We need the running tread for a free wheel that rolls on a greenhouse heating pipe, 200 a year. All positions are from its inner end, along the axle.

- The pipe is 51 in diameter, centred at 35, with its top 45 below the axle's centre. The tread must keep the robot on the pipe from the outside, with 5 to 10 of side play.
- The path is 95 below the axle's centre and must not be touched.
- The frame's axle hanger stands 4 inward of the tread's inner end and must not be touched.
- An aluminium hub passes through, 55.9 in diameter. Its flange, 90 across and 5 thick, ends at 78.
- A floor wheel lies against the flange's outer face at 78. Four M6 screws on a 76 circle come through wheel and flange and reach 13 beyond the flange.

The worst load is 1,420 N on one roller. It runs wet and warm at 0.45 m/s, and must neither score the pipe's paint nor load the hub's bearings if it changes size.

Painted pipe calls for a softer tread, and 200 a year is too few for a thick moulding, so I turn it from cast PA6 rod.

The tread is 90 across, which the axle height fixes. The pipe's outer edge is at 60.5 and the flange begins at 63; it flares outward as a cone, so the pipe has about 7 of play before it touches. The flange is 150 across: it reaches 30 down the pipe's side, past its middle, and stays 20 above the path.

Nylon swells in water. The roller therefore sits on the hub by a plain 56 bore and is screwed at its outer end only, so its length can grow inward freely: soaked, by about 2%, here 73 × 0.02 = 1.5, which leaves 2.5 to the axle hanger. The load on that bore is 1,420 / (56 × 72) = 0.35 MPa.

A recess 91 across, with its floor at 73, takes the hub's flange, and the floor wheel seats on the flange at 78. The nylon's outer face is set back 0.3, to 77.7, which makes the recess 4.7 deep. A rim flush with the flange would grow by about 2% when soaked, here 5 × 0.02 = 0.1, which lifts the wheel off the flange and leaves the hub loose between wheel and nylon. Set back, it grows by 4.7 × 0.02 = 0.1 and still stays 0.2 clear of the wheel. Four M6 threads, 15 deep, take the screws' 13 and leave 7 of nylon toward the bore.

The part in build123d (millimetres):

```python
"""Idler roller. A nylon tread on the hub, screwed at one end only, so that it is free to swell."""

from math import sqrt
from build123d import *

AHEAD = (0, 1, 0)
UP = (0, 0, 1)
DOWN = (0, 0, -1)
SIDES = (-1, 1)
CUT = Mode.SUBTRACT
PITCH = {3: 0.5, 4: 0.7, 5: 0.8, 6: 1, 8: 1.25, 10: 1.5}
G14_PITCH = 1.337
GAUGE, PIPE_RAIL_D = 550, 51
TREAD_D = 90
FLANGE_D = 150
SPIGOT_D = 60
ROLLER_X, ROLLER_L, FLANGE_Z, WHEEL_PCD = 240, 116, 78, 76
TREAD_L = GAUGE / 2 + PIPE_RAIL_D / 2 + 2.5 - ROLLER_X
WHEEL_TAP = 20
BARREL_D = 56
BARREL_FLANGE_D = 90
BARREL_FLANGE_T = 5


def place(point=(0, 0, 0), z=UP, x=None):
    """A place whose own z points along z."""
    z = Vector(z)
    across = AHEAD if abs(z.X) > 0.9 else Vector(AHEAD if abs(z.Z) > 0.1 else UP).cross(z)
    return Location(Plane(origin=point, z_dir=z, x_dir=x or across))


def tapped(d, starts, along, depth, core=None):
    """Blind threads, with the tap drill's hole and point under them."""
    core = core or round(d - PITCH[d], 1)
    floor = depth + 3 * PITCH.get(d, G14_PITCH)
    tool = turned([(0, 0), (d / 2, 0), (d / 2, depth), (core / 2, depth), (core / 2, floor), (0, floor + 0.3 * core)], Mode.PRIVATE)
    with Locations([place(start, along) for start in starts]):
        add(tool, mode=CUT)


def outline(corners, plane=Plane.XY, r=0):
    with BuildSketch(plane) as sketch:
        Polygon(*corners, align=None)
        if r:
            fillet(sketch.vertices(), r)
    return sketch.sketch


def turned(corners, mode=Mode.ADD):
    """A body of revolution about z, from its corners (radius, z)."""
    return revolve(outline(corners, Plane.XZ), Axis.Z, mode=mode)


def grid(size, centre=(0, 0), z=0):
    return [(centre[0] + a * size[0] / 2, centre[1] + b * size[1] / 2, z) for a in SIDES for b in SIDES]


ROLLER_OUTSIDE = [
    (TREAD_D / 2 - 2, 0), (TREAD_D / 2, 2), (TREAD_D / 2, TREAD_L), (FLANGE_D / 2, TREAD_L + 6), (FLANGE_D / 2, FLANGE_Z - 1),
    (FLANGE_D / 2 - 1, FLANGE_Z), (SPIGOT_D / 2 - 0.05, FLANGE_Z), (SPIGOT_D / 2 - 0.05, ROLLER_L - 1), (SPIGOT_D / 2 - 1.05, ROLLER_L),
]
RECESS_R, RECESS_Z = BARREL_FLANGE_D / 2 + 0.5, FLANGE_Z - BARREL_FLANGE_T
FACE_Z = FLANGE_Z - 0.3  # set back from the hub's flange, so that soaked nylon doesn't lift the wheel off it
IDLER_FACE = [(FLANGE_D / 2, FACE_Z - 1), (FLANGE_D / 2 - 1, FACE_Z)]
IDLER_BORE = [(RECESS_R, FACE_Z), (RECESS_R, RECESS_Z), (BARREL_D / 2 + 1, RECESS_Z), (BARREL_D / 2, RECESS_Z - 1), (BARREL_D / 2, 0)]
WHEEL_SCREWS = grid((WHEEL_PCD / sqrt(2),) * 2)

with BuildPart() as roller:
    turned(ROLLER_OUTSIDE[:4] + IDLER_FACE + IDLER_BORE)
    tapped(6, [(x, y, RECESS_Z) for x, y, _ in WHEEL_SCREWS], DOWN, WHEEL_TAP - BARREL_FLANGE_T)

result = roller.part
```
